Your part is the front half of a drone's tilting camera housing. Datum: the middle of the tilt axis; x to the drone's left, y backward, z up.

It holds two camera modules, 8.5 mm square and 4.8 deep, whose 5 mm lenses stand 2 mm out of them. They look forward at z ±5.3. A back half meets it at y = 0, with 1.4 mm screws at (x 7.4, z 7.4) and (-7.4, -7.4). The servo in that half reaches forward to y -3.1, and its 3.4 mm output leaves along the axis at +x. Camera leads, 1.1 mm thick, and a ribbon leave at -x.

The housing turns in 6.6 mm bores between x 11.5 and 12.8 on both sides, from level to 90° down. The ground is 21.8 mm below the axis. A 1.2 mm trim frame is glued to the front.

The whole head weighs 8 g, and the servo gives 20 mN m at most. Yearly need 100,000; dry weather.

The joint at y = 0 cuts the trunnions in half. Leads and servo output can then be laid in instead of threaded, and the part moulds in ABS without slides.

Each half trunnion is 6.4 mm outside, with 0.1 mm of play a side in its bore, and has a 4.2 mm passage for the leads or the servo's output. A wider collar keeps the head off the cheeks.

The front wall is 10.4 mm ahead of the axis and 1.2 thick. The modules seat on its inside, so their backs lie at y -4.4, 1.3 mm clear of the servo. The lenses pass through 5.1 mm holes.

The sides taper toward the face beyond y -7. The lower front corner, trim included, sweeps within about 16 mm of the axis and so clears the ground by 6 mm.

Two screw bosses stand in opposite corners, beside the modules. Webs tie them to the front wall.

The model, in CadQuery:

```python
"""Head front, drawn about the tilt axis. Its face looks toward -Y, as in the brief."""

import math
import cadquery as cq

WALL = 1.2
FINE_DRAFT = 0.6
PLAY = 0.1                                              # a side, between mouldings
SMALL_SCREW = dict(d=1.4, pilot=1.1, clear=1.6, head=3.0, boss=3.2)
SIDES = (1, -1)                                         # left, right
HEAD_W = 22.2
HEAD_H = 23.2
HEAD_WAIST = 7
HEAD_FRONT = 10.4
FACE = [(7.1, -11, 3.2), (8.2, 11, 2.4)]                # (x, z, corner radius)
LENS_Z = 5.3
LENS_D = 5
TRUNNION_D, TRUNNION_BORE, TRUNNION_END = 6.4, 4.2, 12.7
HEAD_SCREWS = ((7.4, 7.4), (-7.4, -7.4))
HORN_END = 17.8
CHEEK_X = 15.5
CHEEK_W = 8


def both(half):
    """A whole outline from its left half."""
    return list(half) + [(-x, y, r) for x, y, r in reversed(half) if x]


def oblong(w, h, r, x=0.0, y=0.0):
    return [(x + i * w / 2, y + j * h / 2, r) for i, j in ((1, -1), (1, 1), (-1, 1), (-1, -1))]


def ahead(y=0.0):
    """A workplane facing the nose, at height y toward it."""
    return cq.Workplane("XZ", origin=(0, -y, 0))


def plan(corners, z=0.0):
    """The wire of a round-cornered outline, at height z toward the nose."""
    points = [cq.Vector(x, y) for x, y, _ in corners]
    outline = ahead(z)
    for k, p in enumerate(points):
        r = corners[k][2]
        a = (p - points[k - 1]).normalized()
        b = (points[(k + 1) % len(points)] - p).normalized()
        half = a.getAngle(b) / 2
        start = p - a * (r * math.tan(half))
        middle = p + (b - a).normalized() * (r * (1 / math.cos(half) - 1))
        end = p + b * (r * math.tan(half))
        outline = outline.lineTo(start.x, start.y) if k else outline.moveTo(start.x, start.y)
        outline = outline.threePointArc((middle.x, middle.y), (end.x, end.y))
    return outline.close().val()


def stack(levels):
    """A ruled body through outlines, given as (z, corners)."""
    return cq.Workplane(obj=cq.Solid.makeLoft([plan(c, z) for z, c in levels], True))


def head_girth(wall=0.0):
    return oblong(HEAD_W - 2 * wall, HEAD_H - 2 * wall, 2 - wall)


def head_front_form(wall=0.0):
    return stack([
        (-wall, head_girth(wall)),
        (HEAD_WAIST - 0.3 * wall, head_girth(wall + 0.15)),
        (HEAD_FRONT - wall, [(x - math.copysign(0.3 * wall, x), z - math.copysign(0.9 * wall, z), r - wall)
                             for x, z, r in both(FACE)]),
    ])


def half_trunnion(d, side, end):
    """The front half of a trunnion, from inside the head's wall out to end."""
    root = HEAD_W / 2 - 0.8
    return (
        cq.Workplane("YZ", origin=(side * root, 0, 0))
        .moveTo(0, d / 2)
        .threePointArc((-d / 2, 0), (0, -d / 2))
        .close()
        .extrude(side * (end - root))
    )


head = head_front_form().cut(head_front_form(WALL))

for side in SIDES:
    head = head.union(half_trunnion(TRUNNION_D + 1.6, side, CHEEK_X - CHEEK_W / 2 - PLAY))
    head = head.union(half_trunnion(TRUNNION_D, side, TRUNNION_END))
head = head.cut(cq.Workplane("YZ").circle(TRUNNION_BORE / 2).extrude(HORN_END, both=True))

bosses = (
    ahead()
    .pushPoints(HEAD_SCREWS)
    .circle((SMALL_SCREW["boss"] - 0.2) / 2)
    .extrude(HEAD_WAIST + 1, taper=-FINE_DRAFT)
)
pilots = ahead().pushPoints(HEAD_SCREWS).circle(SMALL_SCREW["pilot"] / 2).extrude(HEAD_WAIST)
head = head.union(bosses).cut(pilots)

for x, z in HEAD_SCREWS:                                # webs that carry the bosses to the front wall
    head = head.union(stack([
        (HEAD_WAIST + 1, oblong(3.1, 3.1, 1.5, x, z)),
        (HEAD_FRONT - WALL / 2, oblong(1.9, 3.3, 0.9, x * 0.9, z)),
    ]))

lenses = (
    ahead(HEAD_FRONT - WALL)
    .pushPoints([(0, LENS_Z), (0, -LENS_Z)])
    .circle((LENS_D + PLAY) / 2)
    .extrude(WALL)
)
head = head.cut(lenses)

result = head
```
